- Fills the gap under a small gearmotor and presses it up against the roof of its housing, so that it can't rattle.
- The gap between the motor's underside and the circuit board is 0.5 mm, give or take moulding tolerance.
- The motor is 12 mm wide and 24 mm long. The housing is 12.2 mm wide inside.
- It must stay in place on the board while the housing, with its motor, is lowered over it by hand. There is no liquid glue in the shop.
- Indoor use.
- 40,000 a year.

The gap varies with the moulding, so the filler has to be soft. Foam 0.8 mm thick is squeezed to 0.5 mm, which leaves 0.3 mm of spring to take up the tolerance.

It is self-adhesive, so it sticks to the board before the motor comes down and needs no curing.

The pad is 10 by 22 mm. That leaves 1.1 mm to the housing wall on each side, so the wall doesn't land on it, and 1 mm inside the motor's length at each end.

The outline is a plain rectangle with 1.5 mm corners, cut from strip with a steel-rule die. A moulded rubber pad would need its own tool and a separate way to stick it down.

The part in OpenSCAD (millimetres):

```openscad
// Motor pad.

$fn = 96;

pad_l = 22;
pad_w = 10;
pad_t = 0.8;  // foam, squeezed to 0.5
corner_r = 1.5;

module rounded_rectangle(size, r) {
    offset(r = r)
        square([size[0] - 2 * r, size[1] - 2 * r], center = true);
}

linear_extrude(height = pad_t)
    rounded_rectangle([pad_w, pad_l], corner_r);
```
